An encoder's glass disc has to be carried on the end of a motor shaft, at a fixed height under its reading chip.

All heights are from a shoulder on the shaft, 5.7 mm across. Beyond it the shaft is 4.49 mm in diameter and 6.4 mm long, with a flat 1.9 mm from the axis, centred at height 2.8 and 3 mm wide. The disc is 26 mm across and 1 mm thick, with a 10 mm bore. Its lower face belongs at height 5.4. It is bonded on while a camera centres its track, so it needs some freedom sideways. The chip's face is at height 8.1, and posts stand round the disc from radius 13.9. The shaft turns at up to 4500 rpm, and the encoder warms to about 70 °C. The hub must come off for service. Plan for 20,000 a year.

Height and squareness of the disc matter most, so this is a turned part: bore, disc seat and spigot are cut in one chucking. Aluminium 6061-T6 turns quickly and adds little inertia.

The hub stops on the shaft's shoulder, and the seat lies 5.4 mm above that face, so the reading gap needs no setting. The 4.5 mm bore has 0.01 mm of play. An M3 set screw on the flat holds the hub and lets it come off again. The body is 14.5 mm across, which gives the thread 5 mm of wall and the disc a bonding ring 2.25 mm wide.

A 9.6 mm spigot enters the disc with 0.2 mm all round. That is the camera's room for centring, and it keeps the aluminium, which grows more than glass, from pressing on the bore when warm. The spigot ends at 6.7 mm, 1.4 mm below the level of the chip's face.

The model, in CadQuery:

```python
"""Disc hub. It stops on the shaft's shoulder, which sets the reading gap. Its spigot has room to grow in the glass when hot.
The shaft's shoulder lies at z = 48, and z runs along the shaft toward the chip."""

import cadquery as cq

LEAD_IN = 0.3
TAIL_Z = 48
DISC_Z = 53.4
DISC_SEAT_D, DISC_SPIGOT, DISC_HUB_BORE, DISC_HUB_END, SET_SCREW_Z = 14.5, 9.6, 4.5, 54.7, 50.8


def profile(*points):
    """A half section (r, z) to revolve about z."""
    return cq.Workplane("XZ").polyline(points).close()


bore, spigot = DISC_HUB_BORE / 2, DISC_SPIGOT / 2
hub = profile((bore + 0.2, TAIL_Z), (DISC_SEAT_D / 2, TAIL_Z),
              (DISC_SEAT_D / 2, DISC_Z), (spigot, DISC_Z), (spigot, DISC_HUB_END - LEAD_IN),
              (spigot - LEAD_IN, DISC_HUB_END), (bore, DISC_HUB_END),
              (bore, TAIL_Z + 0.2)).revolve(360, (0, 0, 0), (0, 1, 0))
set_screw = cq.Workplane("YZ").center(0, SET_SCREW_Z).circle(3 / 2).extrude(DISC_SEAT_D)

result = hub.cut(set_screw)
```
